- Job: guide a robot's cables down through its turning base joint and keep gear grease away from them.
- Heights run down from the pipe's top face.
- Held by the turret in an 80 H7 bore, from 0 to 19.5 mm.
- A 6816 bearing (80 × 100 × 10) sits at 31 to 41 mm. It already hangs in a gear when turret and pipe are lowered together, so the pipe's foot passes through it first.
- A 75 × 100 × 10 lip seal in the fixed base touches at about 152 mm.
- Below the seal, a Ø88 opening continues to 188 mm.
- A plastic liner, Ø64.96 outside and Ø60 inside, snaps in from the top. Its 0.4 mm bead springs out at the foot.
- The turret turns at 175°/s; the gear turns round the pipe at about 1,000 rpm in grease.
- 800 a year.

The order of assembly decides the outside. The top is pressed into the turret first, from below. The foot must then pass an 80 mm bearing as the turret comes down, so the pipe is stepped and largest at the top.

- Top 18 mm: Ø80.09, which leaves 0.05 to 0.10 mm of interference in the turret after tolerances.
- Down to 43 mm: Ø79.98, a sliding seat for the bearing.
- Then a 9 mm cone down to Ø75. The lower length clears the bearing by 2.5 mm all round, and the cone centres the bearing as the turret comes down.

The Ø75 length is also the seal's track. It runs to 158 mm, 6 mm past the lip, and a tapered tip opens the lip without cutting it. The bore is Ø65, leaving a 5 mm wall there. Its 1.5 mm end chamfer gives the liner's bead room to spring out.

I turn it from 42CrMo4 tube, which can be hardened at the seal track. The track and seats are ground.

CAD program (FreeCAD, mm):

```python
"""J1 pipe. Pressed in at z = 0. Its seal track passes clear through the centre gear's bearing, which a cone then leads onto a sliding seat."""

import FreeCAD as App
import Part
from FreeCAD import Vector

LEAD_IN = 0.8
PLAY = 0.04
TIGHT = 0.09
J1_PIPE = 80
J1_SEAL = (75, 100, 10)
J3_PIPE = 50
J3_SEAL = (45, 65, 8)
PIPES = {"J1": (J1_PIPE, J1_SEAL[0], 65, 162, 19, 43), "J3": (J3_PIPE, J3_SEAL[0], 38, 107, 15, 30)}
PIPE_CONE = 9
PIPE_TIP = 4


def turned(profile):
    """Revolves a profile of (radius, height) about the z axis."""
    points = [Vector(radius, 0, height) for radius, height in profile]
    face = Part.Face(Part.makePolygon(points + points[:1]))
    return face.revolve(Vector(0, 0, 0), Vector(0, 0, 1), 360)


axis = "J1"

outside, track, bore, length, pressed, seat_end = PIPES[axis]
tight, sliding, track, bore = (outside + TIGHT) / 2, (outside - PLAY / 2) / 2, track / 2, bore / 2
pipe = turned([(bore + 1.5, 0), (outside / 2 - LEAD_IN, 0), (tight, LEAD_IN), (tight, pressed - 1), (sliding, pressed), (sliding, seat_end), (track, seat_end + PIPE_CONE),
               (track, length - PIPE_TIP), (track - 1.2, length), (bore + 1.5, length), (bore, length - 1.5), (bore, 1.5)])

result = pipe
Part.show(result)
```
